Design the insulating body for a form A connector (EN 175301-803) at the end of a display case. Datum: its outer face.

Outward: four tinned blades on a 9 mm radius, 0.8 thick, three 4.8 and one 6.3 wide, with tails 3.4 wide reaching 13 mm behind the datum for soldering. In the centre an M3 screw pulls with 670 N into a knurled nut 5 mm long, seated in a 4 mm hole.

Inward: the case's neck has its face 3.5 mm behind the datum, with 48 V notches, 0.35 deep, on a 26.2 mm circle. Its bore narrows from 22.3 to 22.1 mm, with a 24.4 mm seat, 2.2 deep, for an O-ring 22 × 1.5. A nut with a 26.2 mm hole, a 2 mm lip flush with the datum and a 27.9 mm thread core clamps your part.

With the nut slackened 0.5 mm it turns at least 140° each way, never a full turn. A rib in the neck, 15° wide and 19.8 mm inside, starts 4.8 mm deep. In mid-turn its centre stands halfway between the 6.3 mm blade and the next one clockwise, seen from outside. 20,000 a year.

The blades must sit tight and insulated, so the body is moulded round them in glass-filled nylon, which is stiff and bears soldering nearby.

From the datum inward come a 26 mm disc, 2 mm thick, for the nut's hole, then a 27.6 mm flange, 1.5 thick, under its lip, then a 22 mm pilot, 4.5 long, with the O-ring on it at 20% squeeze.

Under the flange stand 48 teeth that fit the notches: steps of 7.5°. They are 0.35 mm high, so 0.5 mm of slack frees them. A lug 30° wide, opposite the rib in mid-turn, runs 6 mm further in and meets the rib after 157.5° each way.

The back is cored by a ring-shaped recess. It leaves a 2.4 mm face, an outer ring that grips the blades, and an 8 mm boss with 2 mm of wall round the nut.

A flat on the flange, 13.4 mm from the axis, takes the gate, so its stub stays clear of the clamping nut's thread.

The part in FreeCAD (millimetres):

```python
"""Plug base."""

import math

import FreeCAD as App
import Part
from FreeCAD import Vector

DRAFT = 0.6
RING_D = 22
RING_SEAT_L = 2.2
EDGE = 0.3
TUBE_D = 26
FLANGE_D, FLANGE_T, PILOT_L = 27.6, 1.5, 4.5  # the flange passes the 27.9 core of the clamping nut's thread
LUG_L = 6
LUG_ANGLE = 30
BASE_LUG = 45
COLLAR_LIP = 2
TEETH, TOOTH = 48, 0.5  # V teeth under the base's flange, which the clamping nut presses into notches in the neck
BASE_L = COLLAR_LIP  # base and clamping nut end flush
BASE_BACK = BASE_L + FLANGE_T + PILOT_L
GATE_Y = 13.4  # a flat on the flange keeps the gate's stub off the clamping nut's thread
BLADE_R, BLADE_T, BLADE_W, EARTH_W, BLADE_L = 9, 0.8, 4.8, 6.3, 11  # flat blades, 18 mm apart
TAIL_W, TAIL_L, TAIL_HOLE = 3.4, 13, 1.5
TAIL_HOLES = [(0, -4), (0, 1.8 - TAIL_L)]  # one keys the blade in the nylon, one takes the wire
POLES = [(0, BLADE_W), (180, BLADE_W), (90, BLADE_W), (270, EARTH_W)]  # 1, 2, 3, earth
NUT_L = 5

ORIGIN = Vector(0, 0, 0)
X_AXIS = Vector(1, 0, 0)
Z_AXIS = Vector(0, 0, 1)


def turned(*points):
    """A solid of revolution about z, from (diameter, z) points."""
    corners = [Vector(d / 2, 0, z) for d, z in points]
    profile = Part.Face(Part.makePolygon(corners + corners[:1]))
    return profile.revolve(ORIGIN, Z_AXIS, 360)


def sector(outside, bore, spread, middle, z, inset=0):
    """Outline of part of a ring, so many degrees wide about the angle of its middle, with all sides moved in by the inset."""
    outer, inner = outside / 2 - inset, bore / 2 + inset

    def point(radius, side):
        angle = math.radians(middle) + side * (math.radians(spread / 2) - math.asin(inset / radius))
        return Vector(radius * math.cos(angle), radius * math.sin(angle), z)

    return Part.Wire([
        Part.Arc(point(outer, -1), point(outer, 0), point(outer, 1)).toShape(),
        Part.LineSegment(point(outer, 1), point(inner, 1)).toShape(),
        Part.Arc(point(inner, 1), point(inner, 0), point(inner, -1)).toShape(),
        Part.LineSegment(point(inner, -1), point(outer, -1)).toShape(),
    ])


def teeth(length):
    """A ring of square bars on edge, half of each above z = 0."""
    bar = Part.makeBox(length, TOOTH, TOOTH, Vector(-length / 2, -TOOTH / 2, -TOOTH / 2))
    bar = bar.rotated(ORIGIN, X_AXIS, 45).translated(Vector(TUBE_D / 2 + 0.1, 0, 0))
    return [bar.rotated(ORIGIN, Z_AXIS, i * 360 / TEETH) for i in range(TEETH)]


def make_blade(width=BLADE_W):
    """A blade on the +x side, its flat faces square to x."""
    x = BLADE_R - BLADE_T / 2
    half = [(TAIL_W / 2, -TAIL_L), (TAIL_W / 2, -BASE_L), (width / 2, -BASE_L),
            (width / 2, BLADE_L - 1), (width / 2 - 1, BLADE_L)]
    outline = half + [(-y, z) for y, z in reversed(half)]
    corners = [Vector(x, y, z) for y, z in outline]
    blade = Part.Face(Part.makePolygon(corners + corners[:1])).extrude(Vector(BLADE_T, 0, 0))
    holes = [Part.makeCylinder(TAIL_HOLE / 2, BLADE_T + 2, Vector(x - 1, y, z), X_AXIS) for y, z in TAIL_HOLES]
    return blade.cut(holes)


def blade_set():
    return [make_blade(width).rotated(ORIGIN, Z_AXIS, angle) for angle, width in POLES]


flange_back = -BASE_L - FLANGE_T
base = turned((0, 0), (TUBE_D, 0), (TUBE_D, -BASE_L), (FLANGE_D, -BASE_L), (FLANGE_D, flange_back), (RING_D, flange_back),
              (RING_D, flange_back - RING_SEAT_L), (RING_D - EDGE, -BASE_BACK), (0, -BASE_BACK))
base = base.cut(turned((8, -BASE_BACK), (15.2, -BASE_BACK), (14.8, -2.4), (8.4, -2.4)))
base = base.multiFuse([tooth.translated(Vector(0, 0, flange_back)) for tooth in teeth(1.2)]).removeSplitter()
base = base.cut(Part.makeBox(FLANGE_D, 2, 2 * BASE_BACK, Vector(-FLANGE_D / 2, GATE_Y, -BASE_BACK)))

lug = Part.makeLoft([
    sector(RING_D - EDGE, 16, LUG_ANGLE, BASE_LUG, -BASE_BACK),
    sector(RING_D - EDGE, 16, LUG_ANGLE, BASE_LUG, -BASE_BACK - LUG_L, LUG_L * math.tan(math.radians(DRAFT))),
], True, True)
base = base.fuse(lug).removeSplitter()

base = base.cut(Part.makeCylinder(2, NUT_L + 1.5, Vector(0, 0, -NUT_L - 1.5)))
base = base.cut(blade_set()).removeSplitter()

result = base
Part.show(result)
```
